In a high-purity gas regulator, this soft ring is what the valve closes against. Sizes are in mm.
- It lies in a steel pocket 10.5 wide and 1.5 deep, on a ledge that starts at diameter 8.4, and must seal there too.
- A flat steel retainer with a 2.0 hole closes the pocket from above.
- From below, a 120° steel cone shuts on it with 15 N plus the gas force. A 0.8 pin on the cone passes through it.
- Inlet 240 bar below, up to 8 bar above.
- Open, it must pass 200 standard l/min of nitrogen at 15 bar inlet, which takes 1.4 mm² round the pin.
- Shut, the gas force on the cone may grow by at most 50 N per 100 bar.
- Nitrogen, argon, helium, hydrogen; -20 to 65 °C; no rubber.
- 4,000 needed yearly.

The flow sets the smallest bore, about 1.56 mm, and the gas force the largest, 2.5 mm. I take 1.8: it leaves 2.0 mm² round the pin and adds 25 N per 100 bar.

PCTFE is clean, soft enough to seal against steel and creeps less than PTFE. It is turned from rod, with sealing face, bore and bevel in one chucking so that the bore's edge is clean and true.

The ring is 1.6 thick and 10.55 wide, so closing the pocket squeezes it by 0.1 on the ledge. Steel holds it round the outside, from above and on the ledge, but inside diameter 8.4 its underside is free, so the squeezed rim can still creep inward. How much squeeze that costs over the years is to be tested. Cooling to -20 °C costs only about 0.004 mm of that squeeze.

A 140° bevel, 2.8 wide, is flatter than the cone. The cone therefore touches first at the bore's edge, where little force seals, and spreads onto the bevel as pressure rises. How far it spreads, and what that adds to the gas force, is to be tested.

The model, in FreeCAD:

```python
"""Seat. Shut in its pocket and squeezed on the body's ledge. The cone seals at the bore, and spreads onto the flatter bevel under full inlet pressure."""

from math import radians, tan

import FreeCAD as App
import Part
from FreeCAD import Vector

BREAK = 0.2
SEAT_D = 10.5
SEAT_H = 1.6
SEAT_PRESS = 0.05
SEAT_BORE, BEVEL_D, BEVEL_ANGLE = 1.8, 2.8, 140  # Cv about 0.09; the outlet shifts 0.25 bar for 100 bar at the inlet
BEVEL_H = (BEVEL_D - SEAT_BORE) / 2 / tan(radians(BEVEL_ANGLE / 2))


def turn(*outline):
    """Revolves an outline of (diameter, z) about Z."""
    points = [Vector(d / 2, 0, z) for d, z in outline]
    section = Part.Face(Part.makePolygon(points + points[:1]))
    return section.revolve(Vector(0, 0, 0), Vector(0, 0, 1), 360)


outside = SEAT_D + SEAT_PRESS
seat = turn(
    (BEVEL_D, 0),
    (outside - 2 * BREAK, 0),
    (outside, BREAK),
    (outside, SEAT_H),
    (SEAT_BORE, SEAT_H),
    (SEAT_BORE, BEVEL_H),
)

result = seat
Part.show(result)
```
